The owner of a window robot pulls this ring off to wash its cloth. Radii are from the pad's axis, z from the glass, in mm.

- Cloth: 3 thick, inner radius 69.8 before stretching, 12.8 high when fitted. Its hem gathers behind the ring to radius 51, with an elastic 0.8 thick under it at radius 54 to 59.
- The robot's second pad is the same, and its axis is 146 away. The fitted cloth has room to radius 72.8.
- The driven carrier above has a sleeve of radius 34; six barbs to radius 34.6 at z 10 to 10.3, which spring in by 0.5; and six pointed lugs, 4.6 wide, radius 37 to 39.2, down to z 6.8.
- The carrier's underside is at z 13.4 out to radius 43, then at z 14.9 out to 52.3. Foam presses it down with 5 N at radius 50, where the joint must keep air out.
- It goes on in any rotation, by hand.
- Torque is 0.48 N m, 2.1 at a stall. The cloth must turn with the ring.
- Yearly need: 200,000.

Air tightness decides the top side. One ring, 1.2 mm wide at radius 50, reaches z 14.9 and seats right under the foam's push. The inner rings stop at z 13.1, 0.3 mm short of the carrier, so they can't lift it off its seat.

The body is an ABS moulding: a 2 mm floor over the cloth and a 1.8 mm rim of radius 69.8. Eighteen ribs stiffen the floor. They end 0.8 mm below the rim's top and leave room for the elastic. Eighteen low ridges underneath bite into the cloth and take it round.

The distance between the pads sets the rim's size. With 3 mm of cloth round it the pad reaches radius 72.8, which leaves 0.4 mm between the two. The rim must also be 2 % larger than the cloth, to pull it taut. For a cloth of inner radius 69.8 that means a rim of 71.25: the pad then reaches radius 74.25, and the cloths of the two pads overlap by 2.5 mm. So the cloth's designer is asked to bring its inner radius down from 69.8 to 68.4, which keeps the 2 % on this rim.

There are 36 pointed dogs, 10° apart. The six lugs drop between them after a turn of 5° at most. A bead in the bore, at radius 34.1, overlaps the barbs by 0.5 mm and snaps behind them.

The part in build123d (millimetres):

```python
"""Cloth holder."""

import math
from build123d import *

THIN = 1.6  # floor of the fixed hub on which the carrier turns
DRAFT = 1.0
DEEP_DRAFT = 0.6  # ribs and dogs
BASE_Z = 22
PAD_D = 145.6
PAD_H = 12.8
CLOTH_T = 3
ELASTIC_T = 0.8
HUB_Z = 6.5
HUB_FLOOR = HUB_Z + THIN
FLOAT_DOWN = 0.7
SEAL_R0 = 48
SEAL_R1 = 52
SEAL_T = 2
CUSHION_FITTED = 3.4
CARRIER_R = 34
WEB_Z = 13.4
CARRIER_Z = HUB_FLOOR + FLOAT_DOWN
SEAL_FACE_Z = BASE_Z - CUSHION_FITTED - SEAL_T
SEAT_R, SEAT_W, SEAT_Z, SEAT_RELIEF = (SEAL_R0 + SEAL_R1) / 2, 1.2, SEAL_FACE_Z - 1.7, 0.3
DOGS, DOG_W, DOG_EAVE_Z, DOG_TIP_Z, STEADY_R = 36, 1.4, 11.4, 12.4, 39.8
BARB_HOLD = 58
HOLDER_T, HOLDER_BORE_R, HOLDER_SLEEVE_R, HOLDER_RIBS = 2, 34.75, 36.5, 18
HOLDER_R = PAD_D / 2 - CLOTH_T  # keeps the fitted cloth within PAD_D; the cloth is to be sewn 2 % smaller than this rim


def tan(degrees):
    return math.tan(math.radians(degrees))


def drafted(face, z0, z1, draft=DRAFT):
    """A flat outline raised or sunk from z0 to z1, narrowing as it goes."""
    face = face.moved(Pos(0, 0, z0 - face.center().Z))
    face = face if face.normal_at().Z * (z1 - z0) > 0 else -face
    way = Vector(0, 0, z1 - z0)
    return Solid.extrude_taper(face, way, draft) if draft else Solid.extrude(face, way)


def oblong(x0, x1, y0, y1, corner=0):
    face = Face.make_rect(abs(x1 - x0), abs(y1 - y0)).moved(Pos((x0 + x1) / 2, (y0 + y1) / 2))
    return face.fillet_2d(corner, face.vertices()) if corner else face


def block(x0, x1, y0, y1, z0, z1, draft=DRAFT, corner=0):
    """A rib, pad or pocket with its root at z0."""
    return drafted(oblong(x0, x1, y0, y1, corner), z0, z1, draft)


def turned(profile, angle=360):
    """A solid of revolution about z from (radius, z) corners; a third number rounds that corner."""
    face = Face(Wire.make_polygon([(p[0], 0, p[1]) for p in profile]))
    for r, z, radius in (p for p in profile if len(p) > 2):
        face = face.fillet_2d(radius, [face.vertices().sort_by_distance((r, 0, z))[0]])
    return Solid.revolve(face, angle, Axis.Z)


def pointed(x0, x1, width, root, eave, tip):
    """A radial lug with straight flanks and a roof that leads it past its mate."""
    lean = abs(eave - root) * tan(DEEP_DRAFT)
    rows = ((root, 0, width / 2), (eave, lean, width / 2 - lean), (tip, lean + 0.1, 0.12))
    return Solid.make_loft([oblong(x0 + less, x1 - less, -half, half).moved(Pos(0, 0, z)).outer_wire() for z, less, half in rows], ruled=True)


r, top, plate, bead_r = HOLDER_R, PAD_H - CLOTH_T, CLOTH_T + HOLDER_T, CARRIER_R + 0.1
rim = [(HOLDER_BORE_R + 0.15, CLOTH_T), (r, CLOTH_T, 1.5), (r - 0.08, top, 1.4), (r - 1.8, top), (r - 1.9, plate, 0.5)]
foot, clear = SEAT_W / 2 + (SEAT_Z - plate) * tan(DRAFT), WEB_Z - SEAT_RELIEF
seat = [(SEAT_R + foot, plate, 0.5), (SEAT_R + SEAT_W / 2, SEAT_Z), (SEAT_R - SEAT_W / 2, SEAT_Z), (SEAT_R - foot, plate, 0.5)]
steady = [(STEADY_R + 1.4, plate), (STEADY_R + 1.3, clear), (STEADY_R + 0.1, clear), (STEADY_R, plate)]  # bears on the carrier when the rim is knocked
sleeve = [(HOLDER_SLEEVE_R + 0.1, plate), (HOLDER_SLEEVE_R, clear), (HOLDER_BORE_R + 0.3, clear), (HOLDER_BORE_R + 0.05, WEB_Z - 1.2)]
bead = [(bead_r, CARRIER_Z + 2.3), (bead_r, CARRIER_Z + 1.9), (HOLDER_BORE_R, CARRIER_Z + 1.9 - (HOLDER_BORE_R - bead_r) / tan(BARB_HOLD))]
with BuildPart() as holder:
    add(turned(rim + seat + steady + sleeve + bead))
    rib = block(STEADY_R + 0.5, r - 1.2, -0.6, 0.6, plate, top - ELASTIC_T, DEEP_DRAFT)
    ridge = block(HOLDER_SLEEVE_R + 6, r - 3, -0.8, 0.8, CLOTH_T, CLOTH_T - 0.6, 10)  # bites into the cloth and takes it round
    add([Rot(0, 0, 360 * (k + 0.5) / HOLDER_RIBS) * part for k in range(HOLDER_RIBS) for part in (rib, ridge)])
    dog = pointed(HOLDER_SLEEVE_R - 0.5, STEADY_R + 0.6, DOG_W, plate, DOG_EAVE_Z, DOG_TIP_Z)
    add([Rot(0, 0, 360 * (k + 0.5) / DOGS) * dog for k in range(DOGS)])

result = holder.part
```
